Behind a motor's rear bearing lies a chamber with a speed sensor, and the cooling air that passes it carries oily mist. This part closes the chamber and also centres the fan housing, whose collar, 124.8 mm across its flat inner sides, slips over it. Seen from the motor axis, the chamber opens in a flat face as a 113 mm circle with a pocket in each of the four sides; a pocket reaches 60.2 mm out and runs from 25 mm on one side of the centre line to 17 mm on the other. Four M4 threads lie 55.5 mm out and 12 mm toward the longer side, each turned 90° from the last. Air ducts begin 60.5 mm from the axis in the corners, come within 27.8 mm of the sides' centre lines and must stay open. Yearly need 20,000, ambient up to 40 °C.

Nothing presses on this cover but four screws, so flat sheet is enough: galvanised DX51D, 1.2 mm thick, with holes and outline cut together in one stamping die. The zinc resists the mist. Laid dry on the face, the sheet would let mist creep in between the screws, so the cover is set on a thin bead of liquid gasket, run round the opening and round each screw hole.

The outline follows the opening with a small margin. A 118 mm disc overlaps the round part by 2.5 mm and stays 1.5 mm clear of the ducts. Four tabs cover the side pockets and overlap them by 2 mm, which leaves 0.8 mm between each tab's longer side, 27 mm from the centre line, and the duct beside it.

Those tabs do the second job as well. They end 62.2 mm from the axis, and the collar's inner sides stand at 62.4 mm, so the fan housing is centred on the cover within 0.2 mm. The cover itself can shift (4.5 - 4) / 2 = 0.25 mm on its screws, which makes 0.45 mm from the motor axis toward any side. The fan is carried in its housing and shifts with it, so that is close enough and no separate spigot is needed.

The four holes are 4.5 mm for M4 screws. The inner corners where tabs meet disc are rounded by 1 mm.

The model, in FreeCAD:

```python
"""Sensor cover."""

import math
import FreeCAD as App
import Part
from FreeCAD import Vector

M4_CLEAR = 4.5
SIDE_POCKET = (-25, 17)
SENSOR_POCKET = 60.2
COVER_D, COVER_T, COVER_SCREW = 118, 1.2, (55.5, -12)


def four_around(shape):
    """Four copies of a shape, a quarter turn apart about Z."""
    return [shape.rotated(Vector(0, 0, 0), Vector(0, 0, 1), 90 * k) for k in range(4)]


def upright_edges(shape):
    return [e for e in shape.Edges if e.BoundBox.ZLength > COVER_T / 2]


def side_pockets(reach, grow=0):
    """The four side pockets, out to reach, with grow added at the outer end and on both sides."""
    low, high = SIDE_POCKET
    pocket = Part.makeBox(reach + grow - 45, high - low + 2 * grow, COVER_T, Vector(45, low - grow, 0))
    corners = [e for e in upright_edges(pocket) if e.CenterOfMass.x > reach + grow - 0.01]
    return four_around(pocket.makeFillet(2.5, corners))


disc = Part.makeCylinder(COVER_D / 2, COVER_T)
cover = disc.multiFuse(side_pockets(SENSOR_POCKET, 2)).removeSplitter()

# Inner corners where the tabs leave the disc
corners = [
    e for e in upright_edges(cover)
    if abs(math.hypot(e.CenterOfMass.x, e.CenterOfMass.y) - COVER_D / 2) < 0.01
]
cover = cover.makeFillet(1, corners)

screw_hole = Part.makeCylinder(M4_CLEAR / 2, COVER_T + 2, Vector(*COVER_SCREW, -1))
result = cover.cut(four_around(screw_hole))
Part.show(result)
```
